Cover for the top of a pump's motor, carrying its electrical socket. Heights are from the shoulder of the barrel below.

- Lower barrel: 29 mm outside, with a male M26 x 1 thread that ends 7 above the shoulder.
- Inside: a 22 mm motor, then an encoder with a cable plug whose top is at 20.
- Socket: M16 x 0.75 panel type, put in from inside. Its flange is 20 across; its pins end 3 below the panel's inner face. A 20 mm ring nut holds it from outside.
- Six thin wires join plug and socket and must not be twisted when the cover goes on.
- The cover is handled, and wiped clean of adhesive.
- 400 a year.

A turned cup in 6061-T6 screws onto the barrel and continues its 29 mm outside, so no ledge collects adhesive.

The thread runs 7.5 mm up from the open end, followed by a 2 mm relief of 26.3 mm where the tool runs out. Above that the bore is 24 mm. It clears the motor and the socket's 20 mm flange, and leaves a 2.5 mm wall.

The cup is 33.5 mm tall with a 4 mm roof. The socket's pins then end at 26.5, which leaves 6.5 mm above the plug for the wires to bend.

The hole in the roof is a plain 16.2 mm. The socket can stand still while the cup is screwed down round it, and the ring nut fixes it last, so the wires are not twisted. The top edge is rounded at 1.5 mm for the hand.

The part in FreeCAD (millimetres):

```python
"""Upper drive section."""

import FreeCAD as App
import Part
from FreeCAD import Vector

SOCKET_THREAD = (16, 0.75)
BARREL_THREAD = (26, 1)
LEAD_IN = 0.5
MOULDED_PLAY = 0.2
W_CAP = 216.5
W_TOP = 250
CAP_H = W_TOP - W_CAP
BARREL_D = 29
RELIEF_W = 2
RELIEF_BORE = 26.3
WEB_Z = 9.5
CAP_BORE = 24
CAP_WALL = 4
CAP_R = 1.5
SOCKET_HOLE = SOCKET_THREAD[0] + MOULDED_PLAY


def half_section(*corners):
    """The face of a turned piece through the corners (diameter, z), or (diameter, z, chamfer)."""
    spots, points = [Vector(corner[0] / 2, 0, corner[1]) for corner in corners], []
    for k, (corner, spot) in enumerate(zip(corners, spots)):
        neighbours = (spots[k - 1], spots[(k + 1) % len(spots)])
        points += [spot + (other - spot).normalize() * corner[2] for other in neighbours] if len(corner) == 3 else [spot]
    return Part.Face(Part.makePolygon(points + [points[0]]))


thread, roof, relief = BARREL_THREAD[0], CAP_H - CAP_WALL, WEB_Z - RELIEF_W
profile = half_section((thread, 0), (BARREL_D, 0, 0.2), (BARREL_D, CAP_H), (SOCKET_HOLE, CAP_H), (SOCKET_HOLE, roof, LEAD_IN), (CAP_BORE, roof), (CAP_BORE, WEB_Z), (RELIEF_BORE, WEB_Z),
                       (RELIEF_BORE, relief), (thread, relief))
section = profile.revolve(Vector(0, 0, 0), Vector(0, 0, 1), 360)
rim = [e for e in section.Edges
       if isinstance(e.Curve, Part.Circle)
       and abs(e.Curve.Radius - BARREL_D / 2) < 1e-4
       and abs(e.Curve.Center.z - CAP_H) < 1e-4]
section = section.makeFillet(CAP_R, rim)

result = section
Part.show(result)
```
